The back of a control cabinet is a door above and a removable cable-entry plate below. Between them is a gap that dust must not get through.

- The gap is 3 high and runs across the cabinet. Take its middle as the datum.
- Door and entry plate are 2.66 thick, with their inner faces in one plane.
- The cabinet's side rims lie directly behind that plane, 2.66 thick, and leave a clear doorway 430 wide.
- The door has to close against this part and open freely.
- With the entry plate taken off, the doorway must be clear to the floor, because a 426 wide equipment panel goes in that way.
- Fabrication-shop dust; the cabinet is fan-ventilated through filters.
- 24 a year.

If the doorway has to open down to the floor, this strip cannot belong to the cabinet. It is welded to the inside of the entry plate and leaves with it.

It is a flat strip, 426 x 36, centred on the gap. That puts 16.5 behind the entry plate for the weld and 16.5 behind the door to close against. It is 2.66 thick, the same as the side rims, so the door meets one level frame. At 426 wide it leaves 2 to each rim, enough to lift the plate in and out without scraping paint. The bare strip would also leave an opening of 2 x 3 at each end of the gap, and let a little dust in there. So once it is coated, a piece of closed-cell foam 36 long, 2.5 wide and 3 thick is glued to each of its ends. Squeezed to 2 against the rim, the foam fills the opening and still lets the plate out.

It is laser-cut from the same S235 sheet as the cabinet, with no bends or holes, and powder coated together with its plate.

The model, in build123d:

```python
"""Gland plate lip. Comes off with the gland plate, which opens the doorway down to the floor for the mounting plate.
z = 0 is its lower edge, 18 below the middle of the gap; y = 0 is the plane of the inner faces of door and gland plate, and -y runs into the cabinet."""

from build123d import *

CASE = 2.66  # console
CONSOLE_W = 490
CONSOLE_RIM = 30
SILL_H = 36
DOORWAY_W, DOORWAY_PLAY = CONSOLE_W - 2 * CONSOLE_RIM, 2  # the play is filled by foam 3 thick, glued to the ends after coating
PANEL_W = DOORWAY_W - 2 * DOORWAY_PLAY


def brick(x, y, z, mode=Mode.ADD):
    """A block between two values on each axis."""
    with Locations((min(x), min(y), min(z))):
        Box(max(x) - min(x), max(y) - min(y), max(z) - min(z), align=Align.MIN, mode=mode)


def about(size):
    return -size / 2, size / 2


with BuildPart() as lip:
    brick(about(PANEL_W), (-CASE, 0), (0, SILL_H))

result = lip.part
```
